The thumb of a prosthetic hand is turned by the wearer's other hand and must stay where it is put. One piece between the turning block and a fixed stainless lug has to provide the friction; that piece is yours.

Block and lug are 1 mm apart and are pressed together with 600 N along a 3 mm bolt. The lug is round, 14 mm across. Over about a third of its turn it is cut away outside 3.2 mm radius, to let a stop pin swing. That pin is 3 mm across, sits in the block 5 mm from the bolt's axis, and passes through your piece's plane. On the side away from the pin, the block's flat face ends 2.5 mm from the bolt's axis. Sliding must happen on the lug's side only.

The thumb's grip puts 0.5 N·m on the swivel, which must not move it. A hand should turn it at no more than about 1.2 N·m, without jerks or grease. One per hand, 100 hands a year.

The piece needs steady dry friction against stainless steel, and must turn with the block. Brass on stainless runs dry without the galling of stainless on itself.

- Thickness is 1 mm, to fill the gap. It is cut flat from sheet by laser.
- The outside is 12 mm, inside the 14 mm lug. The bore is 3.3 mm, free on the bolt.
- An open slot, 3.2 mm wide, takes the 3 mm stop pin. The pin carries the washer round with the block, so the sliding face is the one on the lug.

With the lug's cut-out taken off, and the part that overhangs the block's flat face, about 48 mm² stays pressed: 600 / 48 = 12.5 MPa, which is low for brass. At a friction coefficient of 0.35 and a mean radius of 3.7 mm, the torque is 600 × 0.35 × 3.7 = 780 N·mm. That lies between the 0.5 N·m to hold and the 1.2 N·m limit. The coefficient is an assumption, so the torque is to be measured at assembly.

The part in build123d (millimetres):

```python
"""Friction washer."""

from build123d import *

FAR = 200  # a cut that goes right through
PRINT_GAP = 0.2
BOLT_D = 3
STOP_R = 5
STOP_D = 3
FRICTION_D = 12
FRICTION_THICK = 1
LUG_PLAY = 0.3


def upright(plan, z0=-FAR, z1=FAR):
    """A plan, drawn in X and Y, as a solid from z0 to z1."""
    return Solid.extrude(Pos(0, 0, z0) * plan.face(), (0, 0, z1 - z0))


def friction_plan():
    """Notched on +X for the stop pin, which turns it with the block."""
    with BuildSketch() as plan:
        Circle(FRICTION_D / 2)
        Circle((BOLT_D + LUG_PLAY) / 2, mode=Mode.SUBTRACT)
        with Locations((2 * STOP_R, 0)):
            SlotCenterToCenter(2 * STOP_R, STOP_D + PRINT_GAP, mode=Mode.SUBTRACT)
    return plan.sketch


with BuildPart() as washer:
    add(upright(friction_plan(), 0, FRICTION_THICK))

result = washer.part
```
